- Job: supports a tray rail of a carrier robot between its two end posts.
- Datum: top face of the frame's side rail, z = 0. The tray rail's underside is at z = 41 mm.
- The tray rail is 25 × 3 mm square steel tube, 750 mm long between its posts. The prop's centre is 60 mm forward of the rail's middle, on the rail's centreline.
- The side rail below is 40 mm wide; its outer face is flush with the tray rail's.
- A 2 mm side guard is screwed flat against the side rail's outer face and reaches up to z = 0.
- A sheet cover lies on the frame with its edge 19.5 mm inboard of the tray rail's centreline. It must stay removable.
- Load: 100 kg on two rails. It may be set down over one of them, so at worst 1000 N down on one prop.
- Damp greenhouse air; the frame is painted as one piece.
- Four a year.

The prop only has to carry 1000 N in compression and keep the rail from sagging. Without it, the rail would sag about 2 mm under 1000 N at mid-span: 1000 × 750³ / (48 × 210,000 × 19,900).

I saw it from the rail's own section, 25 × 3 mm S235 tube, 41 mm long. Its sides line up with the rail, so the weld runs along flush faces, and 7 mm stays free to the cover's edge. At the foot, the outer weld is ground flush, so that the side guard lies flat. Stress is about 1000 / 250 = 4 MPa, so the section is chosen for the joint and not for strength.

Both ends butt against tube walls and are welded shut. A 4 mm hole in one side lets the hot air out during welding and coating.

CAD program (build123d, mm):

```python
"""Tray prop. Origin at its middle, 20.5 mm above the side rail; the side with the vent, -x, faces the sheet cover."""

from build123d import *

UP = (0, 0, 1)
FORE = (0, 1, 0)
RIGHT = (1, 0, 0)
VENT = 4  # lets the air out of a tube that is welded shut
TUBE, POST, TUBE_WALL = 40, 25, 3
UPPER_Z = 725
FRAME_TOP = UPPER_Z + TUBE / 2
TRAY_Z = 811
BASE = (Align.CENTER, Align.CENTER, Align.MIN)


def at(origin, z=UP, x=None):
    """A place: the piece's z axis along z, its x axis along x."""
    return Location(Plane(origin, x_dir=x or (FORE if abs(z[0]) > 0.9 else RIGHT), z_dir=z))


def rods(d, length, *starts, way=UP, mode=Mode.ADD):
    """Cylinders that run from each start along way."""
    with Locations(*(at((*p, 0)[:3], way) for p in starts)):
        Cylinder(d / 2, length, align=BASE, mode=mode)


def holes(d, depth, *mouths, way=UP):
    """Holes that run from each mouth along way."""
    rods(d, depth, *mouths, way=way, mode=Mode.SUBTRACT)


def square_tube(size, length, plane, wall=TUBE_WALL):
    """EN 10219 square tube, centred on the plane."""
    with BuildSketch(plane) as sketch:
        RectangleRounded(size, size, wall + 1)
        RectangleRounded(size - 2 * wall, size - 2 * wall, 1, mode=Mode.SUBTRACT)
    extrude(sketch.sketch, length / 2, both=True)


size = POST
length = TRAY_Z - POST - FRAME_TOP
plane = Plane.XY

way = RIGHT if plane == Plane.XY else UP
with BuildPart() as part:
    square_tube(size, length, plane)
    holes(VENT, TUBE_WALL, tuple(Vector(way) * -size / 2), way=way)

result = part.part
```
